- Holds the end of a diagonal brace against a post or base member of a wheeled workshop stand.
- Both neighbours are aluminium profiles, 80 mm wide, with two 8 mm T-slots at 20 mm each side of the centreline. Nuts for M8 slide freely in the slots.
- The two profile faces meet in a valley of 135°. Take the valley line as datum.
- The brace's face is 233 mm long and has a joint like this at each end.
- The brace's thrust goes straight through its mitred end. This part keeps the brace in place and takes pulls of up to 200 N along it.
- Indoor, dusty, some weld spatter.
- 800 a year.

The joint needs a strap across a 135° valley, so one flat blank with a single 45° bend does it. Laser cutting and bending need no tool of their own at 800 a year.

I use 4 mm 5052-H32, which bends at an inside radius of one thickness without cracking. The plate is 78 mm wide, 1 mm inside each edge of the profile. Two 9 mm holes in each leg sit over the slots at ±20 mm, and 12 mm from the leg's end. The legs are 95 and 40 mm. One plate lies on the brace with its long leg and the other with its short one, so together they take 135 mm of its 233 mm face.

A 200 N pull puts 200 × sin 45° = 141 N square to the long leg, 83 mm from its holes: 11.7 N m. Across the holes the section is 60 × 4² / 6 = 160 mm³, so the stress is 73 MPa, well under the alloy's yield of about 190 MPa. Anodising keeps it clean.

CAD program (build123d, mm):

```python
"""Brace plate."""

from math import pi, sqrt, tan
from build123d import *

X = Vector(1, 0, 0)
Z = Vector(0, 0, 1)
CUT = Mode.SUBTRACT
CLEAR = {3: 3.4, 4: 4.5, 5: 5.5, 6: 6.6, 8: 9, 12: 13}


def both(size):
    return -size, size


PROFILE_W = 80
SLOT_X = 20
PLATE_T = 4
PLATE_LEGS = (95, 40)
PLATE_EDGE = 12


def on(at, way, x=None):
    return Location(Plane(Vector(at), x_dir=x, z_dir=way))


def rounds(points, way, d, length, mode=Mode.ADD):
    with Locations(*[on(p, way) for p in points]):
        Cylinder(d / 2, length, align=(Align.CENTER, Align.CENTER, Align.MIN), mode=mode)


def holes(points, way, d, depth):
    rounds(points, way, d, depth, CUT)


def folded(points, thickness, plane, span):
    """Sheet along a line through its middle, bent at one thickness' radius."""
    with BuildSketch(plane.offset(span[0])) as sketch:
        with BuildLine():
            FilletPolyline(*points, radius=1.5 * thickness)
        trace(line_width=thickness)
    extrude(sketch.sketch, span[1] - span[0], dir=plane.z_dir)


def plate_screws():
    """Where the brace plate's holes meet the profiles, and which way they face; its long leg lies along +y."""
    long, short = (leg - PLATE_EDGE for leg in PLATE_LEGS)
    slant = Vector(0, -1, 1).normalized()
    return [[(Vector(x, long, 0), Z) for x in both(SLOT_X)], [(X * x + slant * short, Vector(0, 1, 1).normalized()) for x in both(SLOT_X)]]


(long, short), half, lean = PLATE_LEGS, PLATE_T / 2, sqrt(0.5)
with BuildPart() as plate:
    folded([(long, half), (half * tan(pi / 8), half), ((half - short) * lean, (half + short) * lean)], PLATE_T, Plane.YZ, both(PROFILE_W / 2 - 1))
    for leg in plate_screws():
        holes([at for at, _ in leg], leg[0][1], CLEAR[8], PLATE_T)

result = plate.part
```
